- Link of a prosthetic finger that takes the wearer's push. Datum: rear hinge axis; the front hinge is 31 mm ahead and 1 mm higher.
- Rear fork: 11 mm wide, with only a 4.6 mm groove open along its back. Front fork: 10 mm. Both have eyes of 5 mm radius and carry 3 mm dowels that must turn in this link.
- Travel: 90° at the rear hinge, 60° at the front one. At each end a fork's shoulder stops on this link: 40° above and 38° below the line ahead of the rear hinge, 52° above and 45° below the line back from the front one.
- Drive ring, 18.5 mm ahead: dovetail root 6.5 mm wide, 4.5 mm at the neck, 7.5 mm high, with a 2.2 mm screw from the palm side. It brings 40 N, 26 mm off centre.
- Knuckle cord, 107 N: under the rear hinge at 5.4 mm, ending here in a 3.6 × 4.5 mm cup.
- Tip cord, 74 N: over the rear hinge at 3.6 mm, under the front one at 5.4 mm. Both are 0.8 mm.
- A return elastic passes over the rear hinge at 7 mm and ends here.
- Tip band, a flat elastic of 4 × 1 mm: over the front hinge at 5.5 mm, 3.9 mm off centre on the side away from the ring, ending here in a 2.8 mm bead.
- In the fist the stump's strap comes within 4 mm of the datum's level, 14 to 23 mm ahead.
- Ten a year; sweat.

Both ends are hubs, 10.4 and 9.4 mm wide, which leaves 0.3 mm beside each fork. The rear one matters most. The ring's twist is 40 × 26 = 1,040 N mm, and on the 9.8 mm that bears it presses the bore's edges with 1,040 / (9.8² × 3 / 6) = 22 MPa. That falls with the square of the width, so the hub fills its fork.

The hubs are also the cords' drums: 5 mm radius puts a 0.8 mm cord at 5.4 mm. The tip cord has a smaller drum cut inside the rear hub, then a tunnel down to the front one. The elastic rides on a narrow horn that stands in the fork's groove.

It is PETG, printed solid on its palm side, with the cord ways printed in and both bores drilled to 3.05 mm. The ring's pocket has 0.1 mm of gap. Its corner is loaded across the layers and is the place to test first. A hollow about 1.3 mm deep in the belly clears the strap.

The part in CadQuery (millimetres):

```python
"""Middle segment. Waisted block with a wide hub at each end; the ring is let into its side."""

import math
import cadquery as cq

FIRST_LENGTH = 25
MIDDLE_LENGTH = 31
WIDTH = 17
KNUCKLE_RANGE, MIDDLE_RANGE, TIP_RANGE = 90, 90, 60
DROOP = 20  # the first segment slopes down to the line of the stump when the finger is straight
TIP_AXIS_RISE = 1  # the tip hinge lies this far above the middle hinge
SIDE_GAP, RIM_GAP, SLIDE_GAP, PUSH_GAP = 0.3, 0.4, 0.25, 0.1  # on each side
LEAD_IN = 0.4
DOWEL_RUN_D = 3.05
BORE_LEAD_IN = 0.3
EYE_R = 5  # both forks between their stop shoulders, and the middle segment's two hubs
SEAT_R = EYE_R + RIM_GAP
MIDDLE_SLOT = 4.6
MIDDLE_FORK, TIP_FORK = 11, 10  # each fork widens under its crown
REAR_LIP, REAR_HEEL = 40, -38  # angles of the middle segment's stop faces about the middle hinge
FRONT_LIP, FRONT_HEEL = 128, 225  # and about the tip hinge
CORD_D, ELASTIC_D = 0.8, 1  # the elastic as it lies stretched
LANE, POCKET_D, POCKET_REACH = 1.6, 3.8, 12  # all cord ways and pockets are printed
CRIMP_ROOM = 2.8
DRUM_R = EYE_R
CORD_R = DRUM_R + CORD_D / 2  # of the knuckle cord at both its hinges, and of the tip cord at the tip hinge
TIP_CORD_R = CORD_R * TIP_RANGE / MIDDLE_RANGE  # at the middle hinge
SMALL_DRUM_R = TIP_CORD_R - CORD_D / 2  # the tip cord's at the middle hinge, and the elastic's at the knuckle
ELASTIC_DRUM_R = 6.5  # at the middle hinge, large enough to keep the knuckle cord taut
HORN_RAKE = 45  # the elastic's drum is a horn, which falls back to the hub within this angle
KNUCKLE_CORD_Y = (1.5, 0.4, -1.75)  # at the tensioner, the knuckle and the middle hinge
TIP_CORD_Y = 1.5
ELASTIC_Y = (-2.2, -1.5, -1.2, -0.3)  # at the bay's rear wall, the knuckle, the middle hinge and the bridge
CORD_RISE = 50
CORD_SEAT = 4  # from where the knuckle cord leaves the rear hub to its cup
BAND_WIDTH, BAND_THICK, BAND_Y = 4, 1, -3.9
BAND_BEAD_D, BAND_DIVE, BAND_MOUTH = 2.8, 35, 4  # the beads at its ends, and the slope and open end of its tunnel
BAND_BEAD_Z = (-2.2, -2.7)  # in the middle segment and in the fingertip
STRAP_X, STRAP_WIDTH, STRAP_THICK = -31, 8, 1
STUMP_D, STUMP_Z = 19.5, -8.75  # as thick as the next finger; the strap closes on 16 to 23
STRAP_R = STUMP_D / 2 + STRAP_THICK
MIDDLE_TOP, MIDDLE_BOTTOM, MIDDLE_EDGE = 7, -EYE_R, 0.9
REAR_LIP_R, FRONT_LIP_R = 2.5, 1
GROOVE_DEPTH, BRIDGE_X, BRIDGE_LENGTH, BRIDGE_HOLE_Z = 1, 17, 2.2, 4.8
WAIST_X, WAIST_LENGTH, WAIST_DEPTH = 16, 10, 1.3
CORD_ENTRY_X, CORD_SLOT_X, TUNNEL_HIGH, LANE_END = 7, 20, 2, 215  # the tip cord is enclosed between these, and its lane runs out at this angle
RING_X = 18.5
RING_BAND = 6.5
ROOT_Y, ROOT_NECK, ROOT_FLARE = 3.1, 4.5, (6.5, 7.5)  # dovetail
ROOT_BOTTOM = -0.5
RING_SCREW_Y = 5.3
RING_SCREW_HOLE_D = 2.4
RING_SCREW_HEAD_D = 4.2
RING_SCREW_SINK = 2.9
FAR = 40
AXIS, MIDDLE_AXIS, TIP_AXIS = (0, 0), (FIRST_LENGTH, 0), (MIDDLE_LENGTH, TIP_AXIS_RISE)
REAR_HUB, FRONT_HUB, TONGUE = MIDDLE_FORK - 2 * SIDE_GAP, TIP_FORK - 2 * SIDE_GAP, MIDDLE_SLOT - 2 * SIDE_GAP


def polar(r, angle, at=AXIS):
    return at[0] + r * math.cos(math.radians(angle)), at[1] + r * math.sin(math.radians(angle))


def run_to(point, slope, x=None, z=None):
    """Where a line from the point, at that slope, reaches x or z."""
    rate = math.tan(math.radians(slope))
    return (x, point[1] + (x - point[0]) * rate) if z is None else (point[0] + (z - point[1]) / rate, z)


def tangent(a, ra, b, rb):
    """Slope of a cord from drum a to drum b; a radius is negative where it passes underneath."""
    return math.degrees(math.atan2(b[1] - a[1], b[0] - a[0]) + math.asin((rb - ra) / math.dist(a, b)))


def over(r, slope, at=AXIS):
    """Where a cord at that slope touches such a drum."""
    return polar(r, slope + 90, at)


def at_y(point, y):
    return cq.Vector(point[0], y, point[1])


CORD_LEAVES = over(-CORD_R, CORD_RISE)
CORD_END = polar(CORD_SEAT, CORD_RISE, CORD_LEAVES)
TUNNEL_SLOPE = tangent(AXIS, SMALL_DRUM_R + TUNNEL_HIGH / 2, TIP_AXIS, -DRUM_R - TUNNEL_HIGH / 2)
ELASTIC_R = (SMALL_DRUM_R + ELASTIC_D / 2, ELASTIC_DRUM_R + ELASTIC_D / 2)
ELASTIC_END = (BRIDGE_X + BRIDGE_LENGTH, BRIDGE_HOLE_Z)
ELASTIC_CLIMB = tangent(AXIS, ELASTIC_R[0], MIDDLE_AXIS, ELASTIC_R[1])
ELASTIC_SLOPE = tangent(AXIS, ELASTIC_R[1], (BRIDGE_X, BRIDGE_HOLE_Z), 0)
BAND_R = EYE_R + BAND_THICK / 2
BAND_OFF = over(BAND_R, BAND_DIVE, TIP_AXIS)
BAND_REAR_BEAD = run_to(BAND_OFF, BAND_DIVE, z=BAND_BEAD_Z[0])


def side(y=0):
    """Plane of a side view at y; its normal points to -Y."""
    return cq.Workplane("XZ", origin=(0, y, 0))


def plate(corners, y, depth):
    """A polygon of the side view, extruded from y toward -Y."""
    return side(y).polyline(corners).close().extrude(depth)


def disc(centre, r, y, depth, seam=180):
    """A round plate whose seam lies at the angle seam."""
    plane = cq.Plane(origin=at_y(centre, y), xDir=at_y(polar(1, seam), 0), normal=(0, -1, 0))
    return cq.Workplane(plane).circle(r).extrude(depth)


def track(r, start, end, y, depth):
    """Room around a drum on the middle hinge, between two angles."""
    half = (start + end) / 2
    return (
        side(y)
        .moveTo(*polar(r, start))
        .lineTo(*polar(FAR / 2, start))
        .threePointArc(polar(FAR / 2, half), polar(FAR / 2, end))
        .lineTo(*polar(r, end))
        .threePointArc(polar(r, half), polar(r, start))
        .close()
        .extrude(depth)
    )


def drill(start, end, d):
    return cq.Workplane(cq.Plane(origin=start, normal=end - start)).circle(d / 2).extrude((end - start).Length)


def bead_pocket(centre, y, depth):
    """Room for one of the band's beads, open toward the palm."""
    r = BAND_BEAD_D / 2 + PUSH_GAP
    return (
        side(y)
        .moveTo(centre[0] - r, -FAR)
        .lineTo(centre[0] - r, centre[1])
        .threePointArc((centre[0], centre[1] + r), (centre[0] + r, centre[1]))
        .lineTo(centre[0] + r, -FAR)
        .close()
        .extrude(depth)
    )


def hinge_bore(centre, d, width):
    """A cross bore with a lead-in at both mouths."""
    r, end = d / 2, width / 2
    return (
        cq.Workplane("XY", origin=at_y(centre, 0))
        .polyline([
            (0, -end), (r + BORE_LEAD_IN, -end), (r, BORE_LEAD_IN - end),
            (r, end - BORE_LEAD_IN), (r + BORE_LEAD_IN, end), (0, end),
        ])
        .close()
        .revolve(360, (0, 0), (0, 1))
    )


def dovetail(gap):
    """Plan of the ring's root."""
    half, neck = RING_BAND / 2 + gap, ROOT_NECK / 2 + gap
    shift = gap * math.tan(math.atan2(half - neck, ROOT_FLARE[1] - ROOT_FLARE[0]) / 2)  # the flanks keep the same gap
    corners = [(half, ROOT_Y - gap), (half, ROOT_FLARE[0] + shift), (neck, ROOT_FLARE[1] + shift), (neck, WIDTH / 2 + 1)]
    return [(RING_X + x, y) for x, y in corners] + [(RING_X - x, y) for x, y in corners[::-1]]


rear_lip, front_lip = run_to(AXIS, REAR_LIP, z=MIDDLE_TOP), run_to(TIP_AXIS, FRONT_LIP, z=MIDDLE_TOP)
rear_heel, front_heel = run_to(AXIS, REAR_HEEL, z=MIDDLE_BOTTOM), run_to(TIP_AXIS, FRONT_HEEL, z=MIDDLE_BOTTOM)
middle = (
    cq.Workplane("XY", origin=(0, 0, MIDDLE_BOTTOM))
    .moveTo(0, -WIDTH / 2)
    .lineTo(WAIST_X - WAIST_LENGTH / 2, -WIDTH / 2)
    .threePointArc((WAIST_X, WAIST_DEPTH - WIDTH / 2), (WAIST_X + WAIST_LENGTH / 2, -WIDTH / 2))
    .lineTo(MIDDLE_LENGTH, -WIDTH / 2)
    .lineTo(MIDDLE_LENGTH, WIDTH / 2)
    .lineTo(0, WIDTH / 2)
    .close()
    .extrude(MIDDLE_TOP - MIDDLE_BOTTOM)
    .faces(">Z").edges("not |Y").fillet(MIDDLE_EDGE)
    .faces("<Z").edges("not |Y").chamfer(LEAD_IN)
)

# Four stop faces
profile = (
    plate([AXIS, rear_lip, front_lip, TIP_AXIS, front_heel, rear_heel], WIDTH, 2 * WIDTH)
    .edges(cq.selectors.NearestToPointSelector(at_y(rear_lip, 0).toTuple())).fillet(REAR_LIP_R)
    .edges(cq.selectors.NearestToPointSelector(at_y(front_lip, 0).toTuple())).fillet(FRONT_LIP_R)
)
middle = middle.intersect(profile)

# Both hubs, which are also the cords' drums, and room beside them for the forks' eyes
for centre, width, seam in ((AXIS, REAR_HUB, 0), (TIP_AXIS, FRONT_HUB, 180)):
    middle = (
        middle
        .cut(disc(centre, SEAT_R, -width / 2, WIDTH, seam + 180))
        .cut(disc(centre, SEAT_R, width / 2 + WIDTH, WIDTH, seam + 180))
        .union(disc(centre, EYE_R, width / 2, width, seam))
    )

# The elastic's horn stands on the rear hub, in the groove between the cheeks
horn, step = ELASTIC_CLIMB + 90 + MIDDLE_RANGE - DROOP, TIP_CORD_Y - LANE / 2
middle = middle.union(
    side(step)
    .moveTo(0, MIDDLE_TOP)
    .threePointArc(polar(MIDDLE_TOP, (90 + horn) / 2), polar(MIDDLE_TOP, horn))
    .lineTo(*polar(EYE_R, horn + HORN_RAKE))
    .lineTo(BRIDGE_X, 0)
    .lineTo(BRIDGE_X, MIDDLE_TOP)
    .close()
    .extrude(TONGUE / 2 + step)
)

# The knuckle cord's way from under the rear hub up to its cup
inner, outer = over(-DRUM_R, CORD_RISE), over(-DRUM_R - LANE, CORD_RISE)
middle = middle.cut(
    plate(
        [inner, polar(CORD_SEAT, CORD_RISE, inner), polar(CORD_SEAT, CORD_RISE, outer), outer],
        KNUCKLE_CORD_Y[2] + LANE / 2, LANE,
    )
).cut(
    drill(
        at_y(CORD_END, KNUCKLE_CORD_Y[2]),
        at_y(polar(POCKET_REACH, CORD_RISE, CORD_END), KNUCKLE_CORD_Y[2]),
        POCKET_D,
    )
)

# The tip cord's way: over a small drum in the rear hub, down a tunnel, and out of a slot to pass under the front hub
floor, roof = over(SMALL_DRUM_R, TUNNEL_SLOPE), over(-DRUM_R, TUNNEL_SLOPE, TIP_AXIS)
tip_cord_way = track(SMALL_DRUM_R, TUNNEL_SLOPE + 90, LANE_END, TIP_CORD_Y + LANE / 2, LANE).union(
    plate(
        [
            floor, run_to(floor, TUNNEL_SLOPE, x=CORD_SLOT_X), (CORD_SLOT_X, -FAR), (roof[0], -FAR), roof,
            run_to(roof, TUNNEL_SLOPE, x=CORD_ENTRY_X), (CORD_ENTRY_X, FAR), (floor[0], FAR),
        ],
        TIP_CORD_Y + LANE / 2, LANE,
    )
)
middle = (
    middle
    .cut(tip_cord_way)
    .cut(hinge_bore(AXIS, DOWEL_RUN_D, REAR_HUB))
    .cut(hinge_bore(TIP_AXIS, DOWEL_RUN_D, FRONT_HUB))
)

# A hollow in the belly takes the strap when the finger is closed
hinge, hollow = polar(FIRST_LENGTH, -DROOP - KNUCKLE_RANGE), STRAP_R + SLIDE_GAP
near, far = hinge[0] - STRAP_X - STRAP_WIDTH - SLIDE_GAP, hinge[0] - STRAP_X + SLIDE_GAP
stump = (0, hinge[1] - STUMP_Z)
middle = middle.cut(
    cq.Workplane("XZ", origin=at_y(stump, 0))
    .polyline([(near - hollow, 0), (near, hollow), (far, hollow), (far + hollow, 0)])
    .close()
    .revolve(360, (0, 0), (1, 0))
)

# The elastic's track round its drum, its groove along the back, and the pocket behind the bridge
crest = over(ELASTIC_DRUM_R, ELASTIC_SLOPE)
floor, deep, wall = MIDDLE_TOP - GROOVE_DEPTH, BRIDGE_HOLE_Z - CRIMP_ROOM / 2, ELASTIC_END[0] + CRIMP_ROOM
middle = (
    middle
    .cut(track(ELASTIC_DRUM_R, ELASTIC_SLOPE + 90, 180, ELASTIC_Y[2] + ELASTIC_D, WIDTH))
    .cut(plate(
        [crest, (BRIDGE_X, BRIDGE_HOLE_Z - ELASTIC_D), (BRIDGE_X, FAR), (crest[0], FAR)],
        TONGUE / 2, TONGUE,
    ))
    .cut(plate(
        [(ELASTIC_END[0], FAR), (ELASTIC_END[0], deep), (wall, deep), (wall, floor), (MIDDLE_LENGTH, floor), (MIDDLE_LENGTH, FAR)],
        TONGUE / 2, TONGUE,
    ))
    .cut(drill(at_y((BRIDGE_X, BRIDGE_HOLE_Z), ELASTIC_Y[3]), at_y(ELASTIC_END, ELASTIC_Y[3]), LANE))
)

# Tunnel of the tip band, whose floor runs onto the front hub, with the pocket of its bead
band_half = BAND_WIDTH / 2 + SLIDE_GAP
low = over(-BAND_THICK / 2, BAND_DIVE, BAND_REAR_BEAD)
high = over(BAND_THICK / 2 + 2 * SIDE_GAP, BAND_DIVE, BAND_REAR_BEAD)
run = math.dist(BAND_REAR_BEAD, BAND_OFF) + BAND_R
band_tunnel = plate(
    [low, polar(run, BAND_DIVE, low), polar(run, BAND_DIVE, high), high],
    BAND_Y + band_half, 2 * band_half,
).union(bead_pocket(BAND_REAR_BEAD, BAND_Y + band_half, 2 * band_half))
middle = middle.cut(band_tunnel).cut(
    plate(
        [BAND_OFF, TIP_AXIS, polar(-BAND_MOUTH, BAND_DIVE, TIP_AXIS), polar(-BAND_MOUTH, BAND_DIVE, BAND_OFF)],
        -FRONT_HUB / 2, band_half - BAND_Y - FRONT_HUB / 2,
    )
)

# Dovetail pocket of the ring, and its screw
middle = middle.cut(
    cq.Workplane("XY", origin=(0, 0, ROOT_BOTTOM)).polyline(dovetail(PUSH_GAP)).close().extrude(FAR)
)
screw_plane = cq.Plane(origin=(RING_X, RING_SCREW_Y, MIDDLE_BOTTOM), xDir=(1, 0, 0), normal=(0, 0, -1))
middle = middle.copyWorkplane(cq.Workplane(screw_plane)).cboreHole(
    RING_SCREW_HOLE_D, RING_SCREW_HEAD_D + 2 * SLIDE_GAP, RING_SCREW_SINK
)

result = middle
```
